Please design the seal between a steel service panel and the back of a splashed kitchen machine's housing. Datum: the panel's middle.

The panel is 238 × 158 mm with 5.5 mm corner radii, 1.5 mm thick. The opening behind it is 213 × 133 mm, also with 5.5 mm corners. Seven M4 screws pull the two together, at (±113.5, ±73.5), (±113.5, 0) and (0, -73.5). The top edge has no screw in its middle, so 227 mm of thin sheet there must seal without bowing. A splash guard of 1 mm steel sheet, 184 mm wide and 30 mm deep, is welded to the panel's outside; its sloping roof meets the panel 3 mm below the top edge and stiffens it.

Water comes as spray and wiping, not under pressure, with detergent in it. Inside it is warm from a motor. The panel comes off for service now and then and should seal again. Quantity: 2,000 a year.

Bare 1.5 mm sheet over a 227 mm span would bow until the foam in the middle was hardly squeezed. The splash guard's roof keeps the middle 184 mm straight, and leaves only 21.5 mm of bare sheet between it and the screw at each end. Along the bottom the sheet is bare for 113.5 mm from screw to screw and can't press hard, so the seal has to be soft. Closed-cell foam yields to light pressure and doesn't soak up water as open foam would.

The frame follows both neighbours: 238 × 158 mm outside, 213 × 133 mm inside, 12.5 mm wide. It neither shows outside the panel nor hangs into the opening. The seven screw holes are 4.5 mm and sit close to the outer edge, which leaves 4.75 mm of unbroken foam on their inner side. 

The foam is 3 mm thick and is screwed down to 2 mm. A third of squeeze takes up the sheet's unevenness. A steel-rule die cuts outline, window and holes in one stroke, and costs little at 2,000 a year.

The model, in FreeCAD:

```python
"""Panel gasket. Here y points down the panel, so the hole at (0, 73.5) is for the screw in the middle of the bottom edge."""

import FreeCAD as App
import Part
from FreeCAD import Vector

PANEL = (238, 158)
LAP = 12.5
SCREW_EDGE = 5.5
RIM_HOLE = 4.5
FOAM_T = 3


def rim_screws(size, middles):
    """In a cover's corners, and in the middle of these edges."""
    return [
        (i * (size[0] / 2 - SCREW_EDGE), k * (size[1] / 2 - SCREW_EDGE))
        for i, k in [(-1, -1), (1, -1), (1, 1), (-1, 1), *middles]
    ]


PANEL_SCREWS = rim_screws(PANEL, [(-1, 0), (1, 0), (0, 1)])


def rounded_plate(size, t):
    plate = Part.makeBox(size[0], size[1], t, Vector(-size[0] / 2, -size[1] / 2, 0))
    upright = [e for e in plate.Edges if abs(e.tangentAt(e.FirstParameter).z) > 0.9]
    return plate.makeFillet(SCREW_EDGE, upright)


window = rounded_plate((PANEL[0] - 2 * LAP, PANEL[1] - 2 * LAP), FOAM_T)
holes = [Part.makeCylinder(RIM_HOLE / 2, FOAM_T, Vector(x, y, 0)) for x, y in PANEL_SCREWS]

result = rounded_plate(PANEL, FOAM_T).cut([window, *holes])
Part.show(result)
```
